Rear case half of a three-pole 75 A, 415 V circuit breaker, carrying its live parts. Positions (x, z) are in mm, from the middle toward the load end and from the panel.

- Footprint 130 x 75; four M4 panel screws on 111 x 25.
- Cover joint at z 39.5; its tongues, 2.7 thick, reach 7 down between the arc chambers.
- Four 2.9 thread-cutting cover screws, on 95.2 x 25, reach 10 below the joint.
- Poles at 25 pitch: straps 14 wide at z 5 (M3 screws at x -33 and 34) and z 22, over M8 square nuts, 13 x 6.5, at x ±56.5. The load straps' feet, up to x 38.5, are only 10 wide.
- Middle pole: steel frame 23 wide, M3 screws at x -2.5 and 12.
- Crossbar journals, 10 diameter, at (15, 15); trip bar, 5, held by the frame at (32, 34.5).
- Arc chutes, 20.2 x 17.1 x 30, centred on x -31 from z 9.3.
- M3 screws lie beneath a 0.5 insulating film.
- Must stand 10 kA arcs and -25 to 70 °C.
- 200,000 a year.

Arc heat and three live poles decide the material: glass polyester (BMC), a thermoset that does not melt, compression moulded. Every opening faces the cover or the panel, and the chambers taper by 0.6°, so the mould needs no side pins.

The partitions beside the mechanism are 2 mm thick at the rim. Between the arc chambers 7 mm remains. A 3 mm slot cores it to two 2 mm walls and takes the cover's tongue. Where the grooves for the vent baffles cut in, each wall is down to 1.2 mm.

Nut traps 13.3 mm wide keep the 13 mm nuts from turning. Both bars drop into slots that are open at the top. The crossbar runs in 10.25 mm bores. The trip bar's are 5.6 mm, 0.3 mm clear all round, so that the frame alone sets its position.

Screw seats are sunk 3.2 mm. A 2.4 mm head then ends 0.8 mm below the back face, under the 0.6 mm recess for the film.

The model, in CadQuery:

```python
"""Base."""

import math
import cadquery as cq

LENGTH, WIDTH, PITCH = 130, 75, 25
END = LENGTH / 2
POLES, PARTITIONS = (-PITCH, 0, PITCH), (-PITCH / 2, PITCH / 2)
SEAT = 22
SEAM = 39.5
FLOOR = 5
PARTITION = 2
MIDDLE = 26.8
CHAMBER_Y = 33.4
CHAMBER_X, MIDDLE_X, CHAMBER_END, ARC_SLOT = -18, -14, 43.5, (-44, -16, 3)
LIP = 3.5
REBATE_X = 9.5
REBATE_Y = 35.1
DRAFT = 0.6
WAIST, END_WIDTH, END_R, CHANNEL, PAD_END, PAD_FOOT = 70.6, 71.6, 2.5, 7.5, 61, 13
BAY, BAY_X, TERMINAL_X, NUT = 17.6, 47, 56.5, 6.5  # bays for cable lugs M8, 17 wide
MOUNT_X = 55.5
COVER_SCREW_X = 47.6
NOTCH = (-46.5, -32.5, 2.4)
BACK_SHEET, BACK_RECESS, SCREW_SEAT = (90, 67, 0.5), 0.6, 3.2
PLATE_T = 1.52
STRAP_T = 1.9
CROSSBAR_AT = cq.Vector(15, 15)
TRIP_BAR_AT = cq.Vector(32, 34.5)
CROSSBAR_OPEN = -24
TRIP_TURN = 13
FRAME_W = 23
FRAME_X = (-7, 17.5)
FRAME_SCREWS = (-2.5, 12)
CROSSBAR_D = 10
BLOCK_LOW = -6.3
BLOCK_BACK = 8
TRIP_BAR_D = 5
STRAP_LEG_X = 43
LINE_SCREW_X = -33
LOAD_SCREW_X = 34
TRIP_STOP_X = 22.9
ARMATURE_W = 15.8
ARMATURE_X = 35
ARMATURE_SPRING_X = 30
ARMATURE_POST = 15
TRIP_POST = 24
TRIP_SPRING_X = 25.5
TRIP_SPRING_Y = -7.7
PEG = 5.5
CHUTE_X = -31
CHUTE_Z = 9.3
CHUTE_L = 20.2
BAFFLE_X = -42.4
BAFFLE_W = 18.7


def turned(point, angle):
    x, y = point
    c, s = math.cos(math.radians(angle)), math.sin(math.radians(angle))
    return cq.Vector(x * c - y * s, x * s + y * c)


def pair(value):
    return (-value, value)


def grid(xs, ys):
    return [(x, y) for x in xs for y in ys]


JOURNAL_Y, OUTER_Y = (MIDDLE + PARTITION) / 2, MIDDLE / 2 + PARTITION
CROSSBAR_HEEL = CROSSBAR_AT + turned((BLOCK_BACK, BLOCK_LOW), CROSSBAR_OPEN)
TRIP_STOP_AT = TRIP_BAR_AT + turned((TRIP_STOP_X - TRIP_BAR_AT.x - 0.5, -1), TRIP_TURN)
ARMATURE_SPRING_Y = (ARMATURE_W - PLATE_T) / 2
BACK_SCREWS = grid((LINE_SCREW_X, LOAD_SCREW_X), POLES) + grid(FRAME_SCREWS, [0])


def prism(x0, x1, width, z0, z1, ys=(0,), r=0, draft=DRAFT):
    """Drafted blocks or pockets, one at each y: to size at z0, narrower toward z1."""
    way = math.copysign(1, z1 - z0)
    plan = cq.Sketch().rect(abs(x1 - x0), width)
    if r:
        plan = plan.vertices().fillet(r)
    block = (
        cq.Workplane(cq.Plane(((x0 + x1) / 2, 0, z0), (1, 0, 0), (0, 0, way)))
        .placeSketch(plan)
        .extrude(abs(z1 - z0), taper=draft)
        .val()
    )
    return cq.Workplane().pushPoints([(0, y) for y in ys]).eachpoint(lambda loc: block.moved(loc))


def sides(x0, x1, y0, y1, z0, z1, r=0):
    """A drafted block or pocket from y0 to y1, and its mirror image."""
    return prism(x0, x1, y1 - y0, z0, z1, pair((y0 + y1) / 2), r)


def boss(d, z0, z1, points, draft=DRAFT):
    """Drafted bosses or cored holes: to size at z0, narrower toward z1."""
    way = math.copysign(1, z1 - z0)
    return (
        cq.Workplane(cq.Plane((0, 0, z0), (1, 0, 0), (0, 0, way)))
        .pushPoints([(x, way * y) for x, y in points])
        .circle(d / 2)
        .extrude(abs(z1 - z0), taper=draft)
    )


back = END - SEAM * math.tan(math.radians(DRAFT))
base = (
    prism(-END, END, WAIST, SEAM, 0)
    .union(prism(-END, -CHANNEL, WIDTH, SEAM, 0, r=0.8))
    .union(prism(CHANNEL, PAD_END, WIDTH, SEAM, PAD_FOOT))
    .union(prism(PAD_END - 1, END, END_WIDTH, SEAM, PAD_FOOT))
)
# the ends are rounded at the back
outline = (
    cq.Sketch()
    .polygon([(-back, 0), (back, 0), (2 * END - back, 2 * SEAM), (back - 2 * END, 2 * SEAM), (-back, 0)])
    .vertices()
    .fillet(END_R)
)
base = base.intersect(cq.Workplane("XZ").placeSketch(outline).extrude(WIDTH, both=True))
base = base.cut(prism(*NOTCH, SEAM, SEAM - 2, pair(WIDTH / 2)))  # prising notches

for s in (-1, 1):  # terminal bays, with the nut housings under them and grooves for phase barriers
    base = (
        base.cut(prism(s * 44.5, s * (END + 5), BAY, SEAM, SEAT, POLES))
        .cut(prism(s * 49, s * (END + 5), 16, 0, SEAT - 2.5, POLES))
        .union(prism(s * 48, s * (END - 0.3), BAY, SEAT - 2, SEAT - NUT - 2, POLES))
        .union(boss(11.6, SEAT - NUT - 1, 8.5, grid([s * TERMINAL_X], POLES)))
        .union(boss(11, SEAT - NUT - 1, 0, grid([s * MOUNT_X], PARTITIONS)))  # round feet at the panel screws
        .cut(prism(s * (END - 3.2), s * (END + 5), 3.4, 0, SEAM, PARTITIONS, r=1.5))
        # Traps for square nuts M8, which bear on the thick side walls and clear the end wall
        .cut(prism(s * (TERMINAL_X - 6.7), s * (TERMINAL_X + 6.9), 13.3, SEAT, SEAT - NUT - 0.1, POLES))
    )
base = base.cut(boss(8.8, SEAT - NUT, 10, grid(pair(TERMINAL_X), POLES)))

# Pole chambers, strap trenches, seats for chutes and baffles, slots and rebates for the cover's lips
base = (
    base.cut(prism(MIDDLE_X, CHAMBER_END, MIDDLE, SEAM, FLOOR, r=1))
    .cut(sides(CHAMBER_X, CHAMBER_END, OUTER_Y, CHAMBER_Y, SEAM, FLOOR, r=1))
    .cut(sides(REBATE_X, CHAMBER_END, PITCH, REBATE_Y, SEAM, ARMATURE_POST))
    .cut(sides(BAFFLE_X, -REBATE_X, PITCH, REBATE_Y, SEAM, SEAM - LIP - 0.3))
    .cut(prism(-BAY_X - 0.2, BAY_X + 0.2, 15.5, SEAM, FLOOR, POLES))
    .cut(prism(BAFFLE_X, CHUTE_X + CHUTE_L / 2 + 0.45, 18, SEAM, CHUTE_Z, POLES))
    .cut(prism(BAFFLE_X - 0.75, BAFFLE_X + 0.85, BAFFLE_W + 0.9, SEAM, CHUTE_Z, POLES))
    .cut(prism(*ARC_SLOT, SEAM, 12, PARTITIONS, r=1))
)

# Stops, spring posts, ribs that locate the frame and the trip units, journal slots
posts = [y + ARMATURE_SPRING_Y + 0.6 for y in POLES]
pegs = grid([ARMATURE_SPRING_X], [y + ARMATURE_SPRING_Y for y in POLES])
base = (
    base.union(prism(FRAME_X[1] + 0.1, CROSSBAR_HEEL.x + 2, 8, FLOOR, CROSSBAR_HEEL.y, POLES))
    .union(prism(FRAME_X[0] - 3, FRAME_X[0] - 0.1, 8, FLOOR, FLOOR + PLATE_T))
    .union(sides(*FRAME_X, FRAME_W / 2 + 0.15, JOURNAL_Y, FLOOR, 9))
    .union(prism(STRAP_LEG_X + STRAP_T, BAY_X + 0.5, 3, FLOOR, 19, POLES))
    .union(prism(ARMATURE_SPRING_X, ARMATURE_X + 0.05, 5.1, FLOOR, 11, posts))
    .union(prism(ARMATURE_SPRING_X - 2.2, ARMATURE_SPRING_X + 2.2, 5.1, FLOOR, ARMATURE_POST, posts))
    .union(boss(2.2, ARMATURE_POST, ARMATURE_POST + PEG, pegs, draft=3))
    .union(prism(TRIP_STOP_X - 0.3, TRIP_STOP_X + 2.7, 6.4, FLOOR, TRIP_POST, [10.5]))
    .union(prism(TRIP_STOP_X, TRIP_STOP_X + 2.4, 2.1, TRIP_POST, TRIP_STOP_AT.y, [8.6]))
    .union(prism(TRIP_SPRING_X - 2, TRIP_SPRING_X + 2, 8, FLOOR, TRIP_POST, [TRIP_SPRING_Y - 2]))
    .union(boss(2.3, TRIP_POST, TRIP_POST + PEG, [(TRIP_SPRING_X, TRIP_SPRING_Y)], draft=3))
)
for at, d in ((CROSSBAR_AT, CROSSBAR_D + 0.25), (TRIP_BAR_AT, TRIP_BAR_D + 0.6)):
    half = d / 2 + (SEAM - at.y) * math.sin(math.radians(DRAFT)) + 0.02
    journals = cq.Workplane("XZ").pushPoints([(at.x, at.y, y) for y in pair(JOURNAL_Y)]).cylinder(3, d / 2)
    base = base.cut(prism(at.x - half, at.x + half, 3.2, SEAM, at.y, pair(JOURNAL_Y))).cut(journals)

base = (
    base.cut(boss(5.6, 0, SEAM, grid(pair(MOUNT_X), PARTITIONS)))
    # pilots for thread-cutting screws
    .cut(boss(2.55, SEAM, SEAM - 12, grid(pair(COVER_SCREW_X), PARTITIONS), draft=0))
    # Screws from the back lie sunk under an insulating sheet
    .cut(
        cq.Workplane().box(
            BACK_SHEET[0] + 0.6, BACK_SHEET[1] + 0.6, BACK_RECESS, centered=(True, True, False)
        )
    )
    .cut(boss(6.4, 0, SCREW_SEAT, BACK_SCREWS))
    .cut(boss(3.5, SCREW_SEAT, FLOOR, BACK_SCREWS))
)

result = base
```
